A container carrier stands on two box-section side frames, 870 mm deep. This plate closes the top or the bottom of a frame's end bay. Measure from its inner edge and from the seam with the middle flange.

- Inner web: outer face at 0. A guide rail runs flat against it, so nothing may project there.
- Outer web: outer face at 672 mm.
- Wheel-post sleeve: 406.4 mm diameter, centred at 456 mm across and 1,950 mm along. The box section ends at this centreline.
- A hollow post covers the strip from 0 to 100 mm across and 815 to 1,115 mm along.
- Cross plates stiffen the box inside, at 380 and 1,550 mm along. Each has one opening, which starts 166 mm above the bottom flange.
- Load: 167 kN from the wheel at the sleeve, carried to a leg 985 mm nearer the seam; double that over a bump. Braking adds up to 52 kN along the frame, at the ground, 2,565 mm below the frame's mid-depth.
- The closed frame must breathe and drain in salty air.
- 240 a year.

The wheel bends the frame by 167 kN × 0.985 m = 164 kNm at the leg. Over about 851 mm between flange centres, that is 193 kN in each flange. A 682 × 19 mm S355 plate carries it at 15 MPa, or 30 over a bump. Braking bends the frame by a further 52 kN × 2.565 m = 133 kNm. With half of the 52 kN itself, that is up to 183 kN in one flange, or 14 MPa. The worst is then 44 MPa, which leaves reserve for local loads under the leg.

The plate is laser-cut and welded in. Its inner edge is flush with the web, to leave the guide's path flat. On the outside it runs 10 mm past the web, which gives the fillet weld a ledge.

The sleeve's centre lies on the end edge, so the hole becomes a half-round notch. At 406.6 mm it leaves 0.1 mm all round for the weld fit. The wheel's upward load hardly bends the frame there, but braking does. Its 183 kN enters the plate round the notch, at an average of 24 MPa over the notch's width, so the lost width does no harm.

A 20 mm hole at 60 mm across and 1,265 mm along vents or drains the cell between the two cross plates, clear of the hollow post. The cells beyond them have no drain hole, and behind cross plates with whole corners water would stand there up to 166 mm deep. The cross plates' designer is therefore asked to cut the two lower corners off each plate by 40 mm, so that the water runs along the bottom flange to this hole. The cuts have to be made before the frame is welded, as nobody can reach those corners afterwards. The cross plates are still drawn with whole corners, and until that is changed, only the cell between them drains as the brief asks.

The model, in CadQuery:

```python
"""End flange."""

import cadquery as cq

T19 = 19.05
WELD_PLAY = 0.2  # of a hole round what is welded into it; for a rolled section the hole is dressed to the measured length of stock
WHEELBASE, TRACK = 7700, 4532
FRAME_IN = 1810
FLANGE_OUT = 2492
FLANGE_T = T19
FLANGE_W = FLANGE_OUT - FRAME_IN
POST_X = TRACK / 2 - FRAME_IN
FLANGE_SEAM = 1900  # webs and flanges are butt welded from plates under 4 m
SLEEVE_D = 406.4
LEG_Y = 2865


def make_end_flange():
    length = WHEELBASE / 2 - FLANGE_SEAM
    return (
        cq.Workplane("XY")
        .box(FLANGE_W, length, FLANGE_T, centered=False)
        .moveTo(POST_X, length)
        .circle((SLEEVE_D + WELD_PLAY) / 2)
        .cutBlind(FLANGE_T)
        .moveTo(60, LEG_Y - FLANGE_SEAM + 300)
        .circle(20 / 2)  # vent and drain
        .cutBlind(FLANGE_T)
    )


result = make_end_flange()
```
